An air-operated valve has a 5.97 mm rod that slides 8 mm without turning. At each end of the stroke it must press a roller switch. Please design one cam that serves both ends, facing opposite ways; we need 6,000 a year.

Take the cam at its end of the stroke, and measure from the rod's axis and the middle of the cam's space. That space is 7 mm along the rod, setting movement included. The pressed roller, 4.8 mm across and 3 mm wide, has its centre 9.15 mm below the axis and 0.75 mm ahead. Free, it is 6.82 mm below and 0.1 mm behind. One roller lies 4 mm to the fitter's side of the axis, the other 4 mm to the far side.

The switching points scatter by ±0.8 mm, so each cam is set on the rod, and the fitter works on both from the same side. Neither switch may be touched at mid-stroke. Keep within 6 mm above the axis and 10 mm below. Life is five million cycles.

Each cam has to press its roller late in the stroke, slide for setting, and then stay put. It is sawn from an extruded 6061 section that already carries the ramp, which leaves only two holes to make.

The ramp is at 45°. Pressing the roller down 2.33 mm while it swings 0.85 mm ahead takes 2.33 + 0.85 = 3.2 mm of rod travel, so the roller is free at mid-stroke, 4 mm from the end. The ramp takes up 4.6 mm along the rod and the roller uses about half of it, with some 1.1 mm spare at either end.

Along the rod the cam measures 5 mm. In a 7 mm space that allows 1 mm of setting each way, against 0.8 mm of scatter.

The 6 mm bore slides on the rod, and an M2.5 set screw locks it. At 14 mm wide, the cam has 4 mm of thread on each side of the bore, enough to sink a 4 mm screw. The thread goes through both sides, so the screw faces the fitter whichever way the cam points. The ramp runs the full width and meets a roller on either side.

The part in OpenSCAD (millimetres):

```openscad
// Cam. It slides along the rod, its own x, until its set screw is tightened.

$fn = 96;
eps = 0.01;

ROD_HOLE = 6;
CAM_L = 5;
CAM_W = 14;
CAM_TOP = 4.5;
RAMP_TOP = -4;
RAMP = 4.6;
CAM_SECTION = [
    [-CAM_L / 2, RAMP_TOP - RAMP],
    [CAM_L / 2 - RAMP, RAMP_TOP - RAMP],
    [CAM_L / 2, RAMP_TOP],
    [CAM_L / 2, CAM_TOP],
    [-CAM_L / 2, CAM_TOP]
];
CAM_TAP = 2.5;

module cam() {
    difference() {
        rotate([90, 0, 0])
            linear_extrude(height = CAM_W, center = true)
                polygon(CAM_SECTION);

        // rod hole, along x
        rotate([90, 0, 90])
            cylinder(d = ROD_HOLE, h = CAM_L + 2 * eps, center = true);

        // set screw hole, along y
        rotate([90, 0, 0])
            cylinder(d = CAM_TAP, h = CAM_W + 2 * eps, center = true);
    }
}

cam();
```
